A cross shaft swings the mouthparts of a display spider by 10° each way, 40 times a minute. On the left, a lever stops it from sliding one way. On the right we need something that stops it from sliding the other way, and that can be fitted and removed with the shaft in place.

Datum: the middle of the shaft. It is 11.96 mm in diameter. On the right it has a flat, 6 mm wide along the shaft, centred 44 mm out and lying 5 mm from the axis. The right-hand bronze bush has a 20 mm flange, whose outer face is 39.5 mm out. Leave about half a millimetre there. Further out, centred 105 mm from the middle, a mouthpart's arm is pinned on the shaft; it goes on after this part.

Behind the shaft, a fixed steel tab begins 25 mm from the axis. The part takes only light sideways knocks. The air is damp. Make 20 a year.

This is a plain ring on the shaft with a screw on the flat. A disc of 24 mm diameter covers the 20 mm bush flange and stays 13 mm clear of the tab behind the shaft.

It is laser cut from 8 mm S355 plate, and the bore is reamed to 12 mm for a close fit on the 11.96 mm shaft. Centred on the flat, 8 mm of thickness puts the inner face 40 mm out, which leaves the 0.5 mm asked for beside the flange.

An M4 set screw enters radially at mid thickness. The ring is 6 mm deep there. A 6 mm long screw on the flat ends 11 mm from the axis, so 5 mm of it sit in the ring's thread, about seven turns, and nothing stands out as the shaft swings. One key releases it, and the ring slides off the right end once the mouthpart's arm there is unpinned and taken off. Zinc plating protects it against the damp.

CAD program (build123d, mm):

```python
"""Mouth collar, about the axis of the shaft. Its outer face lies on z = 0, 48 mm from the middle of the shaft, and z points toward that middle."""

from build123d import *

THICK = 8
MOUTH_SHAFT_D = 12
PIN_D = 4
BOSS_R = 12


def bore(start, direction, d, depth):
    """A drilled hole, to be taken from the part in hand."""
    return Solid.make_cylinder(d / 2, depth, Plane(start, z_dir=direction))


def small_lever(outline, d, pinned, eye=0):
    """A lever on a shaft of that diameter, held by a cross pin or by an M4 set screw; eye: where its M6 hole lies."""
    with BuildPart() as lever:
        extrude(outline, THICK)
        Hole(d / 2)
        if pinned:
            add(bore((0, 2 * BOSS_R, THICK / 2), (0, -1, 0), PIN_D, 4 * BOSS_R), mode=Mode.SUBTRACT)
        else:
            add(bore((0, 0, THICK / 2), (-1, 0, 0), 4, 2 * BOSS_R), mode=Mode.SUBTRACT)
        if eye:
            with Locations((eye, 0)):
                Hole(6 / 2)
    return lever.part


with BuildSketch() as outline:
    Circle(BOSS_R)

result = small_lever(outline.sketch, MOUTH_SHAFT_D, False)
```
